In a small indoor robot on an 8 mm grid, two pieces must stand exactly one module apart on a shared snap pin. Design what fills that 8 mm gap. The pin is 4.88 mm in diameter. It has a 6.0 mm collar that reaches 0.7 mm past one joint plane, and a detent ridge 5.1 mm across that lies 7.1 mm past the same plane. Neighbouring pieces leave a space 8 mm across round the pin. The worst load is 6 N across the pin, when a gear motor beside it stalls. Three are needed a year.

This is a plain ring, 7.4 mm across and 7.8 mm long, so it stands 0.1 mm inside its gap at each end and never holds the joint open. With three a year it is printed in PA12 powder and dyed.

The bore is drilled to 4.9 mm, because a printed hole scatters by more than the 0.02 mm between pin and bore. Both ends have a 6.2 × 0.8 mm counterbore: one takes the collar, the other lets the ridge snap out. Being the same at both ends, the ring can't be fitted the wrong way round. The wall is 1.25 mm, and 0.6 mm round the counterbores, which is ample for 6 N across the pin.

The part in FreeCAD (millimetres):

```python
"""Spacer."""

import FreeCAD as App
import Part
from FreeCAD import Vector

BEAM_W = 7.4
BEAM_T = 7.8
HOLE_D, CBORE_D, CBORE_H = 4.9, 6.2, 0.8
LEAD_IN = 0.3                             # the chamfer at each end of the bore, on the counterbore's floor


def turned(outline):
    """An outline revolved: points (r, z) about Z."""
    points = [Vector(r, 0, z) for r, z in outline]
    face = Part.Face(Part.makePolygon(points + points[:1]))
    return face.revolve(Vector(0, 0, 0), Vector(0, 0, 1), 360)


def hole_mouth(face, way):
    """The outline of a pin hole from its face inward: the counterbore and the lead-in."""
    r, floor = HOLE_D / 2, face + way * CBORE_H
    return [(0, face), (CBORE_D / 2, face), (CBORE_D / 2, floor), (r + LEAD_IN, floor), (r, floor + way * LEAD_IN)]


def pin_hole(length=BEAM_T):
    """The room of a standard pin hole along Z, counterbored at both ends."""
    return turned([*hole_mouth(length / 2, -1), *hole_mouth(-length / 2, 1)[::-1]])


def eye():
    """The round body that the pin hole is cut from, along Z."""
    return Part.makeCylinder(BEAM_W / 2, BEAM_T, Vector(0, 0, -BEAM_T / 2))


def make_spacer():
    """A ring with one pin hole along Z. The origin is its middle, 4 mm from the joint plane at each end."""
    return eye().cut(pin_hole())


result = make_spacer()
Part.show(result)
```
